Inside a generator's case, two tubes of a pull handle slide fore and aft beside the tank's top. This part is their rear bearing and end stop. Datum: the plane of the tube axes, and the case's middle.
- Tubes: 19.05 mm, aluminium, 172 mm apart. The right one has a sprung 8 mm button, 4.5 mm proud, leaning 45 degrees up and inward; it must pass.
- With the handle out, a vertical 4 × 24 mm pin through each tube lands on the part's rear: 300 N in all. Lifting presses each tube down with 140 N.
- Tank top: 24.2 mm up, within 71 mm of the middle; beyond that its ledge lies 19 mm down. Case roof: 41 mm up.
- Each case half has a socket on the tubes' level, from 104.5 to 112 mm out, with a hole for a 4.8 mm tapping screw. Its first 2 mm are a funnel; from 106.5 mm out the bore is 10.5 to 10.2 mm.
- 30,000 a year.

The tank's top lies between the tubes, so the part has to bridge it. One moulding in PA6-GF30 keeps both bearings in line and is stiff enough for a low bridge.

The bridge is an I-section, 10 mm high and 20 mm deep, with 2.5 mm flanges on a 3 mm web. It runs from 27 to 37 mm up, between tank and roof.

Each end carries a bush 24 mm long and 25 mm across, whose rear face gives the stop pin a full landing. The bores taper for the mould and leave 0.5 to 1 mm of play on the tubes. A 9.2 mm slot right through the wall of the right bush lets the button pass; its tip stands 1.4 mm out of the bush, and over 2 mm clear of the tank.

A 10 mm spigot, 8 mm long, enters each case half and takes the screw. Both lie on the tubes' level, so the pins' pull doesn't twist the member. With 140 N down and 150 N of pull at once, a spigot bears 205 N. Between the socket's funnel and its own chamfer it bears on 4.5 mm of its length, so the pressure is about 4.6 MPa.

CAD program (CadQuery, mm):

```python
"""Cross member. An I-section bridge over the tank with a bush for each tube; the snap button passes through a slot.

Heights (z) count from the ground, so the plane of the tube axes lies at 424. The front is at -y.
"""

import math
import cadquery as cq

WALL = 3  # the bridge's web
THIN = 2.5  # its flanges
BOTH = (1, -1)
TUBE_X = 86
TUBE_Z = 424
TUBE_D = 19.05
BUSH_X = 112
BUSH_L = 24
BRIDGE_Z, SPIGOT_R, SPIGOT_L = (451, 461), 5, 8  # it bridges the tank, and its spigots sit in sockets of the shells
LOCK_LEAN = 45


def outline(height, corners, inset=0):
    """A closed line through corners (x, z, radius), moved inward by inset, at a height along the XZ normal."""
    points = [cq.Vector(u, v) for u, v, _ in corners]
    sense = math.copysign(1, sum(a.cross(b).z for a, b in zip(points, points[1:] + points[:1])))
    bends = []
    for k, (point, (_, _, r)) in enumerate(zip(points, corners)):
        a, b = (point - points[k - 1]).normalized(), (points[(k + 1) % len(points)] - point).normalized()
        turn = math.atan2(a.cross(b).z, a.dot(b))
        point = point + cq.Vector(-a.y - b.y, a.x + b.x) * (sense * inset / (1 + a.dot(b)))
        r = max(r - inset * math.copysign(1, sense * turn), min(r, 4) / 2) if r else 0
        reach = r * abs(math.tan(turn / 2))
        middle = point + (b - a).normalized() * (r * (1 / math.cos(turn / 2) - 1))
        bends.append((r, point - a * reach, middle, point + b * reach))

    start = bends[0][1]
    line = cq.Workplane("XZ").workplane(offset=height).moveTo(start.x, start.y)
    for (r, _, middle, end), after in zip(bends, bends[1:] + bends[:1]):
        if r:
            line = line.threePointArc((middle.x, middle.y), (end.x, end.y))
        line = line.lineTo(after[1].x, after[1].y)
    return line.close().val()


def prism(corners, *levels):
    """A drafted extrusion of an outline through levels (height, inset)."""
    wires = [outline(h, corners, inset) for h, inset in levels]
    return cq.Workplane(obj=cq.Solid.makeLoft(wires, True))


def turned_y(x, *section):
    """A solid of revolution about the axis of the tube at x, from the corners (radius, y) of its section."""
    points = [(0, section[0][1]), *section, (0, section[-1][1])]
    return cq.Workplane("XY", origin=(x, 0, TUBE_Z)).polyline(points).close().revolve(360, (0, 0), (0, 1))


def turned_x(*section):
    """A solid of revolution about the cross axis of the bushes, from the corners (x, radius) of its section."""
    points = [(section[0][0], 0), *section, (section[-1][0], 0)]
    return cq.Workplane("XZ", origin=(0, 0, TUBE_Z)).polyline(points).close().revolve(360, (0, 0), (1, 0))


(low, top), end = BRIDGE_Z, BUSH_X - SPIGOT_L
half = [(TUBE_X - 12, low, 6), (TUBE_X - 2, low - 8, 6), (TUBE_X - 2, TUBE_Z - 12, 0), (end, TUBE_Z - 12, 4), (end, top - 12, 6), (end - 12, top, 6)]
frame = half + [(-x, z, r) for x, z, r in reversed(half)]

member = prism(frame, (-10, 0.15), (0, 0), (10, 0.15))
for s in BOTH:
    member = member.cut(prism(frame, (s * WALL / 2, THIN + 0.15), (s * 11, THIN)))

for s in BOTH:
    bush = turned_y(s * TUBE_X, (12.5, -BUSH_L / 2), (12.7, 0), (12.5, BUSH_L / 2))
    spigot = turned_x((s * (TUBE_X + 10), SPIGOT_R + 0.15), (s * (BUSH_X - 1), SPIGOT_R - 0.05), (s * BUSH_X, SPIGOT_R - 0.8))
    tube = turned_y(s * TUBE_X, (TUBE_D / 2 + 0.5, -13), (TUBE_D / 2 + 0.25, 13))
    bore = turned_x((s * (TUBE_X + 12), 1.8), (s * (BUSH_X + 1), 1.95))
    member = member.union(bush).union(spigot).cut(tube).cut(bore)

# the slot leans along the snap button
slot = (
    cq.Workplane("XZ", origin=(TUBE_X, 0, TUBE_Z))
    .transformed(rotate=(0, 0, LOCK_LEAN))
    .workplane(offset=-13)
    .center(0, 7.5)
    .rect(9.2, 15)
    .workplane(offset=26)
    .rect(9.7, 15.5)
    .loft(ruled=True, combine=False)
)

result = member.cut(slot)
```
